Two of a quadcopter's four rotors turn clockwise, seen from above. This is their propeller; 2,000 are needed a year, plus spares after crashes.

1. Diameter class 10 inch. The next rotor axis is 269 mm away, with a propeller of the same size.
2. It sits on a flat face 14 mm across with twelve radial grooves 0.4 mm deep, round a 5 mm shaft. The shaft's thread starts 9 mm above that face, and a washer and nut clamp from above.
3. Lift: 13.6 N in a loaded hover near 9,000 rpm, and 39 N at 15,000 rpm with 0.6 N m.
4. Unbalance after trimming: 0.2 g mm at most.
5. It must be cheap enough to throw away.

A cheap part with twisted blades, 2,000 a year and spares besides, calls for injection moulding. Glass-filled nylon, PA6-GF30, gives the blades stiffness.

At 254 mm it leaves 15 mm to the next disc. The tip runs at 1,571 rad/s x 0.127 m = 200 m/s at 15,000 rpm. Since the diameter is fixed, I use three blades to get the lift at lower speed than two would need. The pitch is about 5 inches between two thirds and three quarters of the radius. Blades thin from 4.6 mm inside the hub to 1 mm at the tip, and their edges stay 0.7 mm thick so that the mould fills.

The hub is 17.2 mm wide and 10 mm high, so the washer lands just above the start of the thread. Six pockets from below, 7.5 mm deep, leave walls of 1.6 to 2.7 mm instead of a thick lump that would sink. Above and between the blades the hub narrows upward by 1 degree a side, which frees it from the upper mould half. Beneath the blades the lower half forms its side, and there the same slope would be an undercut of up to 0.14 mm, which catches in the mould. So beneath each blade the side slopes the other way: it widens upward by 1 degree a side, from 17.2 mm across at the bottom to 17.5 mm at most. Beside each blade the two slopes meet in a step of up to 0.3 mm. It leans by 5 degrees, so that the mould halves close on a slope and don't scrape. The bore is reamed to 5.03 mm for centring.

CAD program (build123d, mm):

```python
"""Clockwise propeller."""

import math
from build123d import *

UP = (Align.CENTER, Align.CENTER, Align.MIN)
PROP_D, HUB_D, HUB_H, PROP_BORE, BLADES = 254, 17.2, 10, 5.03, 3  # the bore is reamed
HUB_POCKETS, HUB_POCKET_R, HUB_POCKET = 6, 5.5, (2.8, 7.5)
BLADE_LAND, CAMBER, DRAFT = 0.7, 0.035, 1
PARTING_LEAN = 5  # degrees; the mould halves meet on this slope beside each blade's root
BLADE = [  # radius, leading edge (across, high), trailing edge (across, high), thickness
    (4.5, (6.9, 8.1), (-6.6, 1.9), 4.6), (9, (6.5, 8.6), (-5.5, 1.8), 3.6), (13, (6.6, 9), (-5.4, 1.7), 3), (21, (8, 9.3), (-6.9, 1.6), 2.8), (30, (9.3, 9.4), (-8.6, 1.8), 2.6), (39, (10.1, 9.4), (-9.8, 2), 2.4),
    (49, (10.3, 9.3), (-8.9, 2.5), 2.2), (60, (10.3, 9), (-7.8, 3.1), 2), (72, (10.2, 8.4), (-6.7, 3.6), 1.8), (84, (9.8, 7.7), (-5.6, 4), 1.7), (96, (8.8, 6.9), (-4.5, 4.2), 1.5),
    (107, (7.4, 6.2), (-3.5, 4.3), 1.3), (116, (5.8, 5.6), (-2.7, 4.3), 1.2), (123, (4, 5.1), (-2, 4.3), 1.1), (PROP_D / 2, (1.4, 4.7), (-1.6, 4.3), 1)]


def blade_line(row, hand, lift=0.0, swell=0.0):
    """Points from the leading to the trailing edge: on the camber line, lifted, with a share of the airfoil's thickness."""
    r, (lead, lead_z), (trail, trail_z), thickness = row
    chord, points = math.hypot(lead - trail, lead_z - trail_z), []
    for t in (0, 0.08, 0.25, 0.5, 0.75, 1):
        belly = (math.sqrt(t) - t * (0.4 + 0.6 * t)) / 0.37
        z = lead_z + (trail_z - lead_z) * t + 4 * CAMBER * chord * t * (1 - t) + lift + swell * belly * (thickness - BLADE_LAND)
        points.append((r, hand * (lead + (trail - lead) * t), z))
    return points


hand = -1

sections = []
for row in BLADE:
    back, face = blade_line(row, hand, BLADE_LAND / 2, 0.6), blade_line(row, hand, -BLADE_LAND / 2, -0.4)
    with BuildLine() as airfoil:
        Spline(*back)
        Line(back[-1], face[-1])
        Spline(*face[::-1])
        Line(face[0], back[0])
    sections.append(Face(airfoil.wire()))
taper, (pocket, depth) = math.tan(math.radians(DRAFT)), HUB_POCKET
with BuildPart() as blade:
    loft(sections)
_, (lead, lead_z), (trail, trail_z), _ = BLADE[0]
lean = math.tan(math.radians(PARTING_LEAN))
with BuildPart() as root:  # the hub's side beneath a blade: the lower mould half forms it, so it widens upward
    with BuildSketch(Plane.YZ.offset(PROP_BORE / 2)):  # its top edge is hidden in the blade
        Polygon((hand * (lead + lead_z * lean), 0), (hand * (trail - trail_z * lean), 0), (hand * trail, trail_z), (hand * lead, lead_z), align=None)
    extrude(amount=HUB_D)
    Cone(HUB_D / 2, HUB_D / 2 + HUB_H * taper, HUB_H, align=UP, mode=Mode.INTERSECT)
with BuildPart() as prop:
    Cone(HUB_D / 2, HUB_D / 2 - HUB_H * taper, HUB_H, align=UP)
    with PolarLocations(0, BLADES):
        add(root.part)
        add(blade.part)
    Cylinder(PROP_BORE / 2, HUB_H, align=UP, mode=Mode.SUBTRACT)
    with PolarLocations(HUB_POCKET_R, HUB_POCKETS, 180 / HUB_POCKETS):
        Cone(pocket / 2, pocket / 2 - depth * taper, depth, align=UP, mode=Mode.SUBTRACT)

result = prop.part
```
